Beside the seat of a small aircraft a loaded push rod moves back and forth, and a guard must keep the passenger off it and serve as an armrest, on the left and on the right, 40 a year. Distances are from the centre plane: the 25 mm rod runs at 275 and rises to z 688, and a fixed strap's inner face is at 225. The guard can use the seat's M10 bolts, at 207 on the pan's top face, z 447, 196 mm apart lengthwise, and two posts at 310 with M6 threads, 445 mm apart, whose tops are at z 719; the bulkhead behind is 235 mm from the middle of both pairs. An elbow may press with 500 N.

One folded sheet can be both wall and armrest. From a foot under the seat bolts it rises at 223 mm, 2 mm clear of the strap, turns outward at z 721 over the rod, and ends in a skirt 38 deep. The rod at its highest still has 31 mm of air above it.

The side toward the door needs a wall too. The rod sinks to z 597, 85 mm below the skirt, and a hand that slips through the 47 mm between armrest and door could reach it there. A skirt deep enough can't be folded: the armrest is only 107 mm wide, and a leg of 261 would strike the press at the last bend. So a flat 2 mm sheet, a piece of its own, hangs on the skirt's outer face. It is asked of the cabin's designer, one for each guard: 5052-H32, 456 long and centred on the guard, from z 702 down to z 460, with corners rounded at 15 mm and two 5.5 mm holes 300 apart, 10 below its top edge. Behind it, a hand would have to go 261 mm down and then 137 mm up again to the rod. The skirt has two M5 clinch nuts for its screws, and the posts, 5.5 mm behind the sheet, stop it when it is pushed in. No guard goes into use without its sheet.

The skirt makes the armrest stiff. Between posts 445 mm apart, 500 N gives 56 N m. If the skirt took all of it, 2 mm sheet would see about 116 MPa, and 5052-H32 yields near 190. The wall shares the load, so there is a reserve. The holes for the nuts are 150 mm from the middle. With the 500 N right over one of them the bending is 30 N m, and the skirt sees about 80 MPa there, less than in the middle.

The guard is laser cut, gets its clinch nuts while it is flat, and is folded and powder coated with their threads plugged. The skirt's lower corners are rounded at 15 mm, because hands and sleeves pass there. The guard is 466 long, and all three pairs of holes are symmetrical about its middle. So one piece, turned end for end, fits either side.

CAD program (build123d, mm):

```python
"""Rod guard. Keeps the passenger off the push rod and the tie strap, and is the armrest; a post carries each end of its lip.

It is drawn from its middle, so that it serves both sides."""

from build123d import *

LEFT, RIGHT = SIDES = (-1, 1)
SHEET = 2
BULKHEAD_X = 1592
RAIL = 25
FLOOR_Z = 445
FLOOR_HALF = 223
FLOOR_SCREW_Y = 207
LAP_X = 1455
GUARD_X = (1122, BULKHEAD_X)
GUARD_TOP = 721
GUARD_FOOT = 30
GUARD_EDGE_Y = 328
GUARD_SKIRT = 38
SIDE_SCREWS, SIDE_SCREW_Z = 300, 692  # hold the sheet that closes the side toward the door
GUARD_POST_Y = 310
SAFE_CORNER = 15  # of sheet that the passenger can touch
CLEAR = {3: 3.4, 4: 4.5, 5: 5.5, 6: 6.6, 8: 9, 10: 11}
CLINCH_NUTS = {5: (8.7, 2, 6.4), 6: (11, 4, 8.7)}  # body, height, hole
AFT, ACROSS, UP = Vector(1, 0, 0), Vector(0, 1, 0), Vector(0, 0, 1)


def drill(holes):
    """Takes holes (mouth, direction, diameter, depth) out of the piece being built."""
    for mouth, way, d, depth in holes:
        add(Solid.make_cylinder(d / 2, depth, Plane(origin=mouth, z_dir=way)), mode=Mode.SUBTRACT)


def folded(plane, points, t):
    """The section of sheet t thick that is bent along these points of its middle, with an inner radius of t."""
    points = [Vector(*p) for p in points]
    ways = [(b - a).normalized() for a, b in zip(points, points[1:])]
    sides = [Vector(-way.Y, way.X) for way in ways]
    mitres = [sides[0], *((a + b) / (1 + a.dot(b)) for a, b in zip(sides, sides[1:])), sides[-1]]
    faces = [[p + m * (way * t / 2) for p, m in zip(points, mitres)] for way in (1, -1)]
    section = Face(Wire.make_polygon(faces[1] + faces[0][::-1]))
    for k, (a, b) in enumerate(zip(ways, ways[1:]), 1):
        inner = int(a.cross(b).Z < 0)
        for corner, radius in ((faces[inner][k], t), (faces[1 - inner][k], 2 * t)):
            section = section.fillet_2d(radius, [section.vertices().sort_by_distance(corner)[0]])
    return plane * section


def station(x):
    return Plane(origin=(x, 0, 0), x_dir=ACROSS, z_dir=AFT)


SEAT_HOLES = [(x, side * FLOOR_SCREW_Y) for x in (sum(GUARD_X) - LAP_X, LAP_X) for side in SIDES]


def upright_holes(centres, d, z):
    return [(Vector(x, y, z), UP, d, SHEET) for x, y in centres]


SEAT_Z = FLOOR_Z + SHEET
GUARD_POSTS = [(x, side * GUARD_POST_Y) for side in SIDES for x in (GUARD_X[0] + RAIL / 2, GUARD_X[1] - RAIL / 2)]

wall, top, edge, middle = FLOOR_HALF - SHEET / 2, GUARD_TOP - SHEET / 2, GUARD_EDGE_Y - SHEET / 2, sum(GUARD_X) / 2
section = [(wall - GUARD_FOOT, SEAT_Z + SHEET / 2), (wall, SEAT_Z + SHEET / 2), (wall, top), (edge, top), (edge, top - GUARD_SKIRT)]
with BuildPart() as guard:
    extrude(folded(station(0), section, SHEET), amount=GUARD_X[1] - middle - SHEET, both=True)
    fillet(guard.edges().filter_by(Axis.Y).filter_by_position(Axis.Y, edge - SHEET, edge + SHEET).group_by(Axis.Z)[0], SAFE_CORNER)
    drill(upright_holes([(x - middle, y) for x, y in SEAT_HOLES if y > 0], CLEAR[10], SEAT_Z))
    drill(upright_holes([(x - middle, y) for x, y in GUARD_POSTS if y > 0], CLEAR[6], GUARD_TOP - SHEET))
    drill([(Vector(side * SIDE_SCREWS / 2, GUARD_EDGE_Y, SIDE_SCREW_Z), -ACROSS, CLINCH_NUTS[5][2], SHEET) for side in SIDES])

result = guard.part
```
